Sixty of these sheets make the 30 mm iron core of a squirrel-cage rotor, which turns in a 40 mm stator bore with 16 slots and 0.25 mm of air all round. The core is pressed on a knurled 10.08 mm shaft seat; conductors are cast through it in molten aluminium, joined at each end by a ring from 12.5 to 19.6 mm radius. From end to end the conductors twist by 16°, and every sheet must take its own angle without measuring. At 6,000 rotors a year, 360,000 sheets are needed.

The sheet is stamped from 0.5 mm M400-50A in a progressive die, with stock on the rim. The rim is ground to 39.5 mm once the core sits on its shaft, because stamping and stacking alone won't hold a 0.25 mm air gap.

There are 22 slots. That number shares only the factor 2 with the stator's 16, so few teeth line up at once. Each slot tapers from 2.9 to 1.8 mm wide, which leaves teeth of even width, about 2.2 mm. The slots run from 13.25 to 19.5 mm radius, inside the end rings.

The slots are closed by a bridge that is 0.25 mm thick after grinding. It keeps the molten aluminium in. A round notch of 1.6 mm in the 10 mm bore rides on a helical key of the stacking mandrel, and so gives each sheet its angle.

The model, in CadQuery:

```python
"""Rotor lamination."""

import math
import cadquery as cq


def polar(radius, degrees):
    return radius * math.cos(math.radians(degrees)), radius * math.sin(math.radians(degrees))


STATOR_BORE = 40
AIR_GAP = 0.25
LAMINATION = 0.5
ROTOR_D = STATOR_BORE - 2 * AIR_GAP
ROTOR_BORE = 10
SKEW_NOTCH_D = 1.6  # in the bore, for the helical key of the stacking mandrel
ROTOR_SLOTS = 22
BAR_OUTER = (18.05, 1.45)
BAR_INNER = (14.15, 0.9)
BAR_LEAN = math.degrees(math.asin((BAR_OUTER[1] - BAR_INNER[1]) / (BAR_OUTER[0] - BAR_INNER[0])))


def bar_outline():
    """A rotor slot on +x, with parallel teeth between the slots."""
    (far, large), (near, small) = BAR_OUTER, BAR_INNER
    (x1, y1), (x0, y0) = polar(large, 90 + BAR_LEAN), polar(small, 90 + BAR_LEAN)
    return (
        cq.Workplane("XY")
        .moveTo(near + x0, y0)
        .lineTo(far + x1, y1)
        .threePointArc((far + large, 0), (far + x1, -y1))
        .lineTo(near + x0, -y0)
        .threePointArc((near - small, 0), (near + x0, y0))
        .close()
    )


slot = bar_outline().extrude(LAMINATION).val()
slots = (
    cq.Workplane("XY")
    .polarArray(0, 0, 360, ROTOR_SLOTS)
    .eachpoint(lambda loc: slot.moved(loc))
)

lamination = (
    cq.Workplane("XY")
    .circle(ROTOR_D / 2)
    .circle(ROTOR_BORE / 2)
    .extrude(LAMINATION)
    .cut(cq.Workplane("XY").moveTo(ROTOR_BORE / 2, 0).circle(SKEW_NOTCH_D / 2).extrude(LAMINATION))
    .cut(slots)
)

result = lamination
```
